We need a ring that gives a glass laboratory bottle a drip-free pouring edge. It goes on by a straight push and comes off by hand for washing, without tools.

Take the bottle's rim as zero. The glass lip is 38.6 ±0.2 mm across and its outer top edge is rounded 0.6 mm. From 1.1 to 2.4 mm below the rim the lip tapers to a groove of 37.8 mm, which ends on a wide ledge at 3.5 mm.

A screw cap passes over the ring with thread crests of 42.3 mm at the tightest. Closed, its ceiling is 3 mm above the rim, and it can come 0.7 mm lower if overtightened. Above the rim, keep outside 37 mm diameter, where the cap has its own seat.

The ring touches the sample, ethanol and bleach, and stays on in steam at 121 °C. Quantity: 1,000,000 a year.

Polypropylene sheds water, bears the steam and stretches enough to snap over glass. Injection moulding gives the thin edge, and the shallow undercuts strip off the core.

The collar's bore is 38.0 mm, so the lip stretches it by 0.3 mm a side, or 1.6%. At 121 °C the plastic grows by about 0.29 mm a side, which just leaves a press at nominal sizes. A loose pair loses it earlier, so four lugs also catch under the lip, about 0.5 mm inside it when free. They are straight and 6.4 mm long, running out into the round bore, and the 0.5 mm collar bends between them as they pass.

A small nose lands on the rim's rounded edge and fills it, so drops run back. The ring is 4 mm high. Its foot stops 0.5 mm above the ledge, leaving room for a thumbnail. The flare ends in a 0.2 mm edge, 41.8 mm across when fitted, inside the cap's thread.

CAD program (FreeCAD, mm):

```python
"""Pouring ring. A collar with snap lugs and a flared pouring edge, drawn free: the lip stretches it by RING_PRESS.
Here z = 0 is the ring's foot, and the bottle's rim lies at z = 3; RING_Z and BOTTLE_H are heights above the bottle's underside."""

from math import radians, sin, tan
import FreeCAD as App
import Part
from FreeCAD import Vector

BOTTLE_H = 225
LIP_R = 19.3
LIP_ROUND = 0.6
DRAFT_ANGLE = 1
DRAFT = tan(radians(DRAFT_ANGLE))
RING_Z, RING_H, RING_WALL = 222, 4, 0.5  # its foot stands a thumbnail above the ledge
RING_PRESS, FOOT_T, FOOT_H = 0.3, 0.35, 0.5  # the press outlasts the ring's growth up to 121 C
NOSE, NOSE_LAND = 0.25, 0.15  # fills the rounded edge of the rim, so that drops run back
LUGS, LUG_L, LUG_H, LUG_ROOT, LUG_FROM, LUG_Z, LUG_TO = 4, 6.4, 0.25, 0.1, 0.3, 1.1, 2.1
FLARE_R, FLARE_H, FLARE_LAND = 20.6, 1.1, 0.2  # 41.8 across when fitted, inside the 42.3 crests of the cap's thread
COLLAR_R = LIP_R - RING_PRESS


def half_section(points):
    """A face through (r, z) points in the XZ plane; a third number rounds that corner (any but the first)."""
    corners = [Vector(p[0], 0, p[1]) for p in points]
    edges = []
    last = corners[0]
    for i in range(1, len(points)):
        corner = corners[i]
        if len(points[i]) == 3:
            radius = points[i][2]
            back = (corners[i - 1] - corner).normalize()
            ahead = (corners[(i + 1) % len(corners)] - corner).normalize()
            half = back.getAngle(ahead) / 2
            start = corner + back * (radius / tan(half))
            end = corner + ahead * (radius / tan(half))
            middle = corner + (back + ahead).normalize() * (radius / sin(half) - radius)
            edges.append(Part.LineSegment(last, start).toShape())
            edges.append(Part.Arc(start, middle, end).toShape())
            last = end
        else:
            edges.append(Part.LineSegment(last, corner).toShape())
            last = corner
    edges.append(Part.LineSegment(last, corners[0]).toShape())
    return Part.Face(Part.Wire(edges))


outer_r, flare_z = COLLAR_R + RING_WALL, RING_H - FLARE_H
nose_z = BOTTLE_H - RING_Z - LIP_ROUND * (1 - tan(radians(45 / 2)))
ring = half_section([
    (outer_r - FOOT_T, 0), (outer_r, 0), (outer_r + flare_z * DRAFT, flare_z, 0.5),  # foot and wall
    (FLARE_R, RING_H - FLARE_LAND), (FLARE_R, RING_H), (FLARE_R - FLARE_LAND, RING_H),  # flare
    (COLLAR_R - NOSE, nose_z + NOSE + NOSE_LAND), (COLLAR_R - NOSE, nose_z + NOSE), (COLLAR_R, nose_z, LIP_ROUND),  # nose
    (COLLAR_R, FOOT_H)]).revolve(Vector(0, 0, 0), Vector(0, 0, 1), 360)  # lead-in

# straight lugs that catch under the lip and run out in the bore; the collar bends between them as they pass
lug = half_section([(COLLAR_R + LUG_ROOT, LUG_FROM), (COLLAR_R + LUG_ROOT, LUG_TO), (COLLAR_R - LUG_H, LUG_Z, 0.3)])
lug = lug.translated(Vector(0, -LUG_L / 2, 0)).extrude(Vector(0, LUG_L, 0))
lugs = [lug.rotated(Vector(0, 0, 0), Vector(0, 0, 1), i * 360 / LUGS) for i in range(LUGS)]

result = ring.multiFuse(lugs).removeSplitter()
Part.show(result)
```
